An air-driven elbow needs the fixed half of its hinge, once a year. All sizes are from the hinge's axis. The upper arm is a 20 mm slotted bar that ends 45 mm above it, with an M5 thread in its middle and 6 mm slots in its sides. The forearm's knuckle is 22 mm wide over its bushes and reaches, at its lever's end, 20.4 mm above the axis. It turns on a 5.96 mm pin, and its travel ends against a second such pin 15 mm above the first; both pins are cut to suit. Behind the knuckle a 9 mm pin head, outside the knuckle's width, circles the hinge at 20 mm; above the axis it comes as near as 14.4 mm to the hinge's centre line. The cylinder pushes with 121 N, and the stop pin takes as much again.

Both pins must stay parallel and 15 mm apart, so one 6061-T6 block carries both, and their 6 mm holes are reamed through both cheeks in one setting.

The slot is 22.2 mm wide, which leaves the knuckle 0.2 mm of play. Its floor is 26 mm above the hinge, 5.6 mm above the knuckle's highest point. The cheeks are 3.9 mm thick, making the fork 30 mm wide. Even with both forces on the hinge pin, bearing pressure is 242 / (2 x 3.9 x 6) = 5 MPa.

The cheeks reach 8 mm behind the centre line. The passing pin head comes to 14.4 - 4.5 = 9.9 mm, so 1.9 mm remain.

One M5 screw, sunk in the slot's floor, holds the fork to the bar. Two tabs, 5.9 mm wide and 5 mm high, enter the bar's slots and stop it from turning.

CAD program (OpenSCAD, mm):

```openscad
// Elbow fork.

$fn = 96;

HALF = 10;
SLOT = 6;
M5_CLEAR = 5.5;
M5_SINK = 9;
M5_HEAD = 5;
LEAD_IN = 0.4;
TAB_W = SLOT - 0.1;
BAR_END = [5, HALF, 5];  // pair that clocks a piece in a bar's slots: from and to, beside its screw, and height
PIN = 6;
FORK_W = 30;
FORK_GAP = 22.2;
FORK_R = 8;
FORK_THROAT = 26;
FORK_L = 45;
STOP_PIN_Z = 15;
ELBOW_FORK = [0, STOP_PIN_Z];  // where its pins stand
eps = 0.01;

// The outline (y, z), centred on x.
module blank(width) {
    rotate([90, 0, 90])
        linear_extrude(width, center = true)
            children();
}

module lead_in(diameter) {
    translate([0, 0, -2 * LEAD_IN])
        cylinder(h = 2 * LEAD_IN + eps, r1 = diameter / 2 - LEAD_IN, r2 = diameter / 2 + LEAD_IN + eps);
}

module cross_bore(y, z, diameter, width) {
    translate([0, y, z]) {
        rotate([0, 90, 0])
            cylinder(h = width + 2 * eps, d = diameter, center = true);
        for (side = [1, -1])
            translate([side * width / 2, 0, 0])
                rotate([0, side * 90, 0])
                    lead_in(diameter);
    }
}

// A slot, centred on x, that comes in from below up to its floor.
module gap(width, floor_z) {
    translate([-width / 2, -100, floor_z - 100])
        cube([width, 200, 100]);
}

// Two tabs on z = 0, in a row along x.
module tab_pair(size) {
    length = size[1] - size[0];
    height = size[2];
    for (side = [1, -1])
        translate([side * (size[0] + size[1]) / 2, 0, 0])
            hull() {
                translate([0, 0, -eps])
                    linear_extrude(height - LEAD_IN + eps)
                        square([length, TAB_W], center = true);
                translate([-length / 2 + LEAD_IN, -TAB_W / 2 + LEAD_IN, 0])
                    cube([length - 2 * LEAD_IN, TAB_W - 2 * LEAD_IN, height]);
            }
}

// Round at the origin, square at the other end, which lies at z = length.
module lug_outline(radius, length) {
    circle(radius);
    translate([-radius, 0])
        square([2 * radius, length]);
}

difference() {
    blank(FORK_W)
        lug_outline(FORK_R, FORK_L);
    gap(FORK_GAP, FORK_THROAT);
    for (z = ELBOW_FORK)
        cross_bore(0, z, PIN, FORK_W);
    translate([0, 0, FORK_THROAT - eps]) {
        cylinder(h = FORK_L, d = M5_CLEAR);
        cylinder(h = M5_HEAD + eps, d = M5_SINK);
    }
}
translate([0, 0, FORK_L])
    tab_pair(BAR_END);
```
